Sixteen battery cells stand in two rows between a front and a rear pressure plate. A member on each side ties the plates together against the cells' thrust.

1. Thrust is 3 kN a row when new and 9 kN with aged cells, so each side carries 9 kN in tension.
2. The plates are 20 mm thick with 399.4 mm between them. Their ends are flush with the cell side of this part.
3. Each plate end has three M6 threads, 30, 65 and 100 mm above the case floor, in the middle of its thickness.
4. The part stands on the case's 1.2 mm steel floor, to which it must be fixed for good.
5. There is 36 mm of room outward and 130 mm upward.
6. Every gram counts: the module is near its mass limit.
7. We need 6,000 a year.

Three screws share 9 kN, so each bears 3,000 N on a 6 mm shank in 2 mm sheet: 250 MPa. Soft DC01 could yield there, so the rail is S355, laser-cut and bent at a 3 mm inside radius.

It is an angle 439.4 mm long, as long as the block with its plates. The upright leg is 122 mm high, and a foot reaching out to 22 mm takes spot welds to the floor.

Two 160 × 78 mm windows save about 375 g. They leave a 22 mm chord above and another below with the foot. The screws pull at 65 mm height, so the upper chord takes about 56 % of the load: 5,050 / 44 = 115 MPa. The windows stop 52.7 mm from each end, where the solid sheet spreads the screws' pull into both chords. Their corners have a 25 mm radius.

The model, in build123d:

```python
"""Side rail. A side of the cradle, and a tie between the two pressure plates."""

from build123d import *

POST = 2
STRONG_BEND = 1.5  # least inside radius of S355, in thicknesses
FLANGE = 22
CLEAR = {3: 3.4, 4: 4.5, 5: 5.5, 6: 6.6}
FILM = 0.5
CELL_T = 47.8
CELLS = 8
FOAM_FITTED = 2
PITCH = CELL_T + FOAM_FITTED
STACK = CELLS * PITCH + 2 * FILM
PRESS_PLATE = 20
SIDE_RAIL_H, TIE_Y, TIE_Z = 122, (STACK + PRESS_PLATE) / 2, (30, 65, 100)
RAIL_WINDOW, RAIL_WEB = (160, 78, 25), 14
SIDES = (-1, 1)


def section(plane, points, t, radius=None):
    """Sheet of thickness t along a centre line, bent at an inside radius of t unless one is given."""
    points, radius = [Vector(p) for p in points], radius or t
    across = [Vector(0, 0, 1).cross(b - a).normalized() for a, b in zip(points, points[1:])]
    mitres = [(a + b) * (t / 2 / (1 + a.dot(b))) for a, b in zip(across[:1] + across, across + across[-1:])]
    with BuildSketch(plane) as sketch:
        with BuildLine():
            Polyline([p + m for p, m in zip(points, mitres)] + [p - m for p, m in zip(points, mitres)][::-1], close=True)
        make_face()
        for p, m, a, b in zip(points[1:], mitres[1:], across, across[1:]):
            inward = m if a.cross(b).Z > 0 else -m
            fillet(sketch.vertices().sort_by_distance(p + inward)[0], radius)
            fillet(sketch.vertices().sort_by_distance(p - inward)[0], radius + t)
    return sketch.sketch


def side(s, y, z, x):
    """A place at x on side s, looking outward."""
    return Location((s * x, y, z), (0, s * 90, 0))


t = POST
with BuildPart() as rail:
    extrude(section(Plane.XZ, [(t / 2, SIDE_RAIL_H), (t / 2, t / 2), (FLANGE, t / 2)], t, STRONG_BEND * t), STACK / 2 + PRESS_PLATE, both=True)
    with BuildSketch(Plane.YZ):
        with Locations((0, SIDE_RAIL_H / 2)):
            with GridLocations(RAIL_WINDOW[0] + RAIL_WEB, 0, 2, 1):  # wide ends take the pull of the screws to both chords
                RectangleRounded(*RAIL_WINDOW)
    extrude(amount=t, mode=Mode.SUBTRACT)
    with Locations([side(1, s * TIE_Y, z, t) for s in SIDES for z in TIE_Z]):
        Hole(CLEAR[6] / 2, t)

result = rail.part
```
